In a two-axis camera mount this part turns with the roll motor and carries the tilt motor. Datum: where the axes cross; x left along the tilt axis, y aft along the roll axis; mm.
- Roll motor: 14.5 across, turning face at y 13.4, two M1.6 threads 2.2 deep, 9 apart. A fixed housing, 20 across, starts at y 16.6.
- Tilt motor: same size, x 8 to 16; its fixed face is at x 16.
- Screws for both are 3 long.
- Camera barrel: 21 across, x -20 to 13, held only by the tilt motor; it tilts from 25 up to 90 down.
- A taped cap, 18.7 across and 1 thick, closes the left end.
- Fine leads run from the tilt motor's hollow shaft into the roll motor's.
- Roll is 35 degrees each way. Damper buttons overhead come down to z 20.5 at x ±12.5.
- Moves 16 g of camera; 0.005 N m at most.
- Outdoors; 2,000 a year.

Since the camera hangs on one motor, the yoke needs only one side. That saves weight and a second bearing.

At the left is a drum that continues the barrel: 21 mm across, from x 13.4 to 20. Ending at 20, its corner rises to about z 20 at full roll and passes roughly half a millimetre under the damper buttons. An arm reaches back and across to a hub 20 mm wide behind the barrel. The hub's face at y 12 leaves 1.5 mm behind the turning camera, and its skirt stops 0.4 mm before the housing.

Both motor walls are 1.4 mm, which gives the screws 1.6 mm of thread. The leads leave the drum by a small window, where the cap's ledge is interrupted, and lie in a groove 4 mm wide that leads to the roll shaft.

With its channels and two crossed drums it is moulded in PC-ABS, drawn along the roll axis, with a slide into each end of the tilt drum.

The model, in build123d:

```python
"""Yoke."""

import math
from build123d import *

DRAFT = 0.6
FINE_CLEAR = 1.9
BARREL_R, BARREL_HALF, BARREL_SEAM, SEAM_GAP, THIN = 10.5, 20, 13, 0.4, 1.2
END_CAP_SEAT = 9.5
END_CAP_T = 1
GM_L = 8
GM_PCD = 9
GM_BORE = 2.6
GM_WALL = 1.4
TILT_MOTOR_X, YOKE_Y, YOKE_T, YOKE_HALF = 8, 12, 1.4, 4.6
ROLL_MOTOR_Y = YOKE_Y + YOKE_T
DRUM_R = 10
DRUM_SEAM = 16.2
LEAD_WAY = 4


def slope(angle):
    return math.tan(math.radians(angle))


def drafted(sketch, start, end, angle=DRAFT, plane=Plane.XY):
    """The sketch, laid at one level and drawn to another, narrowing by the draft."""
    way = plane.z_dir * math.copysign(1, end - start)
    with BuildPart() as prism:
        extrude(plane.offset(start) * sketch, amount=abs(end - start), dir=way)
        if angle:
            flanks = [f for f in prism.faces() if abs(f.normal_at().dot(way)) < 0.5]
            draft(flanks, Plane(plane.offset(start).origin, z_dir=way), angle)
    return prism.part


def pins(points, d, start, end, angle=DRAFT, plane=Plane.XY):
    """Round bosses or core pins, d across at their start."""
    tip = d / 2 - abs(end - start) * slope(angle)
    with BuildPart() as row:
        with Locations(*[plane.location * Pos(*p[:2]) for p in points]):
            add(lathe([(0, start), (d / 2, start), (tip, end), (0, end)]))
    return row.part


def polygon(points, radius=0):
    with BuildSketch() as figure:
        with BuildLine():
            Polyline(*points, close=True)
        make_face()
        if radius:
            fillet(figure.vertices(), radius)
    return figure.sketch


def oblong(width, height, radius=0, at=(0, 0)):
    with BuildSketch() as figure:
        with Locations(at):
            RectangleRounded(width, height, radius) if radius else Rectangle(width, height)
    return figure.sketch


def lathe(points):
    """A profile of (radius, z), revolved about z."""
    with BuildPart() as solid:
        revolve(Plane.XZ * polygon(points), Axis.Z)
    return solid.part


ALONG_Y = Plane(origin=(0, 0, 0), x_dir=(1, 0, 0), z_dir=(0, -1, 0))  # sketches in (x, z); levels are -y
BORE_R = BARREL_R - THIN
WEB_X = TILT_MOTOR_X + GM_L
GM_HOLES = [(side * GM_PCD / 2, 0) for side in (1, -1)]


def about_x(points):
    """A profile of (x, radius), revolved about the tilt axis."""
    with BuildPart() as solid:
        revolve(polygon(points), Axis.X)
    return solid.part


def about_y(points):
    """A profile of (radius, y), revolved about the roll axis."""
    with BuildPart() as solid:
        revolve(polygon(points), Axis.Y)
    return solid.part


YOKE_X = BARREL_SEAM + SEAM_GAP
YOKE_BACK = ROLL_MOTOR_Y + 2.4
LEAD_WINDOW = (1.3, 4.4)  # from the tilt drum into the arm


def ledge_gap():
    """The end cap's ledge is left off where the leads leave the tilt drum"""
    start, end = WEB_X + GM_WALL, BARREL_HALF
    return about_x([(start, 0), (start, END_CAP_SEAT), (end, END_CAP_SEAT), (end, 0)]) & drafted(oblong(BARREL_HALF, LEAD_WINDOW[1], at=(end, 0)), 0, -YOKE_BACK, 0, ALONG_Y)


seat = BARREL_HALF - END_CAP_T
with BuildPart() as yoke:
    # Tilt drum, the arm behind it, and the reach across to the roll hub
    add(about_x([(YOKE_X, 0), (YOKE_X, BARREL_R), (BARREL_HALF - 0.3, BARREL_R), (BARREL_HALF, BARREL_R - 0.3), (BARREL_HALF, 0)]))
    add(drafted(oblong(BARREL_HALF - YOKE_X - 0.4, 2 * YOKE_HALF + 0.6, 1.5, ((BARREL_HALF + YOKE_X) / 2, 0)), -7, -YOKE_BACK, 1, ALONG_Y))
    add(drafted(oblong(YOKE_X - 5, 2 * YOKE_HALF, at=((YOKE_X + 9) / 2, 0)), -YOKE_Y, -YOKE_BACK, 1, ALONG_Y))
    add(drafted(oblong(2, 2 * YOKE_HALF, at=(YOKE_X + 1, 0)), -7, -YOKE_Y, 0, ALONG_Y))
    add(about_y([(0, YOKE_Y), (DRUM_R, YOKE_Y), (DRUM_R - 0.1, DRUM_SEAM), (0, DRUM_SEAM)]))
    # Motor rooms, cap seat and wire way
    add(about_y([(0, ROLL_MOTOR_Y), (DRUM_R - THIN - 0.1, ROLL_MOTOR_Y), (DRUM_R - THIN, DRUM_SEAM), (0, DRUM_SEAM)]), mode=Mode.SUBTRACT)
    add(about_x([(YOKE_X, 0), (YOKE_X, BORE_R), (WEB_X, BORE_R - 0.1), (WEB_X, 0)]), mode=Mode.SUBTRACT)
    add(about_x([(WEB_X + GM_WALL, 0), (WEB_X + GM_WALL, BORE_R - 0.7), (seat, BORE_R - 0.7), (seat, END_CAP_SEAT), (BARREL_HALF, END_CAP_SEAT), (BARREL_HALF, 0)]),
        mode=Mode.SUBTRACT)
    add(drafted(oblong(3.6, 2 * YOKE_HALF - 2.6, 0.6, (seat - 2.1, 0)), -YOKE_BACK - 1, -BARREL_R - 0.2, 1, ALONG_Y), mode=Mode.SUBTRACT)
    add(drafted(oblong(*LEAD_WINDOW, at=(seat - 0.95, 0)), -YOKE_BACK, -BORE_R + 1.5, 0, ALONG_Y), mode=Mode.SUBTRACT)
    add(ledge_gap(), mode=Mode.SUBTRACT)
    # The leads go on through a notch in the arm and a groove across the hub, into the roll motor's hollow shaft
    add(drafted(oblong(5.5, LEAD_WAY + 0.1, at=(YOKE_X + 0.25, 0)), -YOKE_BACK - 1, -YOKE_Y + 0.2, 1, ALONG_Y), mode=Mode.SUBTRACT)
    add(drafted(oblong(YOKE_X + 2, LEAD_WAY, at=(YOKE_X / 2 - 1, 0)), -YOKE_Y + 1, -ROLL_MOTOR_Y, 0, ALONG_Y), mode=Mode.SUBTRACT)
    add(pins([p[::-1] for p in GM_HOLES], FINE_CLEAR, WEB_X, seat, 0, Plane.YZ), mode=Mode.SUBTRACT)
    add(pins([(0, 0)], GM_BORE + 1.4, WEB_X, seat, 0, Plane.YZ), mode=Mode.SUBTRACT)
    add(pins([p[::-1] for p in GM_HOLES], FINE_CLEAR, -YOKE_Y, -ROLL_MOTOR_Y, 0, ALONG_Y), mode=Mode.SUBTRACT)

result = yoke.part
```
